Seen from ahead, a quadcopter's left-hand motors stand on two separate arms, 150 mm apart fore and aft. We need a tie between the two arm ends, so that a knock on one is shared with the other.

Datum is midway between the motor axes, y aft, x toward the body. The tie lies on top of both 26 mm round arm pads, under the motors. Each motor has four M3 screws on a circle of anything from 16 to 19 mm, at 45 degrees to its arm. Going outward, the front arm points 11 degrees forward of square and the rear one 17 degrees aft. The shaft end needs a 7.5 mm hole. The screws allow 2 mm of thickness. The propeller's wash passes straight over the piece, so keep it narrow. Each motor lifts 15 N. It mustn't conduct, as the motor wires start here. 500 a year.

The tie mainly pulls and pushes along its length, so we make it a thin flat strip: 2 mm phenolic laminate, routed in one set-up. It insulates the motor wires. A push is its weak side. With both ends clamped, 130 mm between the discs and a modulus of 7000 MPa, the strip buckles at 4π² x 7000 x (6.5 x 2³ / 12) / 130², or about 70 N. In a harder push it bows, and the arm that was hit takes the rest alone. We accept that limit, since the screws allow no more thickness and a wider strip would block more of the wash.

Each end is a 26 mm disc that matches the arm's pad. Four radial slots, 3.2 mm wide, let the screws sit anywhere from 8 to 9.5 mm off the axis, so one piece takes every motor on the list. The slots are turned with each arm, 11 degrees in front and 17 behind. Outside them 1.9 mm of laminate remains.

The strip between the discs is only 6.5 mm wide, to block little of the propeller's wash. It joins them on the side toward the body and bows 2 mm further inward at mid-length. Its corners with the discs are rounded to 2 mm. The rear disc also has a round notch in its outer edge.

The model, in FreeCAD:

```python
"""Left brace."""

from math import hypot
import FreeCAD as App
import Part
from FreeCAD import Vector

MOTOR_X, MOTOR_Y = 84, 75  # the motor axes, from the quadcopter's centre
FRONT_SWEEP, REAR_SWEEP = 11, 17
PLATE_T = 2
M3_CLEAR = 3.2
BOLT_R, BOLT_R_WIDE, SHAFT_HOLE, PAD_R = 8, 9.5, 7.5, 13
BRACE_W, BRACE_INSET, BRACE_BOW, BRACE_BLEND = 6.5, 11.5, 2, 2
BRACE_NOTCH_R, BRACE_NOTCH_AT, BRACE_NOTCH_BLEND = 3, 13.5, 1
SIDES = (-1, 1)
Z = Vector(0, 0, 1)
MOTORS = [App.Placement(Vector(side * MOTOR_X, end * MOTOR_Y, 0),
                        App.Rotation(Z, (0 if side > 0 else 180) + side * end * sweep))
          for end, sweep in ((-1, FRONT_SWEEP), (1, REAR_SWEEP)) for side in SIDES]


def bolt_slots(width):
    """Four radial slots that take a motor's screws on any of its circles."""
    r = width / 2
    a, b = Vector(BOLT_R, -r, 0), Vector(BOLT_R_WIDE, -r, 0)
    c, d = Vector(BOLT_R_WIDE, r, 0), Vector(BOLT_R, r, 0)
    outline = Part.Wire([
        Part.LineSegment(a, b).toShape(),
        Part.Arc(b, Vector(BOLT_R_WIDE + r, 0, 0), c).toShape(),
        Part.LineSegment(c, d).toShape(),
        Part.Arc(d, Vector(BOLT_R - r, 0, 0), a).toShape(),
    ])
    slot = Part.Face(outline).extrude(Vector(0, 0, PLATE_T))
    return [slot.rotated(Vector(0, 0, 0), Z, 45 + 90 * i) for i in range(4)]


def motor_face():
    """Shaft clearance and screw slots."""
    return [Part.makeCylinder(SHAFT_HOLE / 2, PLATE_T)] + bolt_slots(M3_CLEAR)


def upright_edges(shape):
    return [e for e in shape.Edges if abs(e.CenterOfMass.z - PLATE_T / 2) < 1e-4]


def on_circle(edges, centre, radius):
    return [e for e in edges
            if abs(hypot(e.CenterOfMass.x - centre.x, e.CenterOfMass.y - centre.y) - radius) < 1e-4]


side = -1

discs = [App.Placement(Vector(0, motor.Base.y, 0), motor.Rotation) for motor in MOTORS if motor.Base.x * side > 0]
notch = discs[0 if side > 0 else 1] * App.Placement(Vector(BRACE_NOTCH_AT, 0, 0), App.Rotation())

inner, outer = [[Vector(-side * x, -MOTOR_Y, 0), Vector(-side * (x + BRACE_BOW), 0, 0), Vector(-side * x, MOTOR_Y, 0)]
                for x in (BRACE_INSET, BRACE_INSET - BRACE_W)]
strip = Part.Face(Part.Wire([
    Part.Arc(*inner).toShape(),
    Part.LineSegment(inner[2], outer[2]).toShape(),
    Part.Arc(outer[2], outer[1], outer[0]).toShape(),
    Part.LineSegment(outer[0], inner[0]).toShape(),
])).extrude(Vector(0, 0, PLATE_T))

# each pad is turned so that its seam lies inside the strip
pads = []
for end in (-1, 1):
    pad = Part.makeCylinder(PAD_R, PLATE_T)
    pad.Placement = App.Placement(Vector(0, end * MOTOR_Y, 0),
                                  App.Rotation(Vector(1, 0, 0), Vector(-side, -end, 0)))
    pads.append(pad)

brace = strip.multiFuse(pads).removeSplitter()
brace = brace.makeFillet(BRACE_BLEND, [e for e in upright_edges(brace)
                                       if side * e.CenterOfMass.x < 0 and abs(e.CenterOfMass.y) < MOTOR_Y - 1])

for disc in discs:
    for hole in motor_face():
        brace = brace.cut(hole.transformed(disc.toMatrix()))

brace = brace.cut(Part.makeCylinder(BRACE_NOTCH_R, PLATE_T).transformed(notch.toMatrix()))
brace = brace.makeFillet(BRACE_NOTCH_BLEND, on_circle(upright_edges(brace), notch.Base, BRACE_NOTCH_R))

result = brace
Part.show(result)
```
